A desk organizer has a tray standing on a cloth-covered base. This part lines the base's upper face and is the floor that notepaper and cards rest on.

- The base measures 221 mm across and 131.5 mm front to rear over its cloth.
- The cloth is 0.25 mm thick and is turned in 15 mm over the upper face at the front and both sides.
- At the rear the base folds up. Its rigid part ends 129 mm from the front edge, and the fold must stay free.
- The tray is centred, 210 mm wide, and stands from 9 to 129 mm behind the front edge. Its walls are 3 mm thick, and it is glued down on this part and the cloth round it.
- The raw edges of the turned-in cloth inside the tray must be covered, and no edge of this part may show.
- Dry office use; 3,000 a year.

This only has to cover and to take the tray's glue, so it is a plain rectangle of 0.25 mm card, die-cut and glued down over its whole face. The thickness equals that of the turned-in cloth, so the floor presses level.

The tray's walls hide the edges. The front edge lies 11 mm behind the base's front: 1 mm under the front wall, and lapping the 15 mm turn-in by 4 mm. The width is 209 mm, which ends 0.5 mm inside the outer faces of the side walls and laps the side turn-ins by 9 mm.

At the rear it stops at 129 mm, level with the end of the rigid base, so nothing stiffens the fold. That makes it 118 mm front to rear.

CAD program (FreeCAD, mm):

```python
"""Base liner."""

import FreeCAD as App
import Part
from FreeCAD import Vector

COVER_D = 131.5
CLOTH = 0.25
LINER_W, LINER_END = 209, 11  # the width, and the front edge's distance from the base's front; both lap the turned-in cloth
HINGE_GAP = 5  # between two boards; a square fold takes twice a board and its lining
width = LINER_W
start = LINER_END
end = COVER_D - HINGE_GAP / 2
thickness = CLOTH

result = Part.makeBox(width, end - start, thickness, Vector(-width / 2, start, 0))
Part.show(result)
```
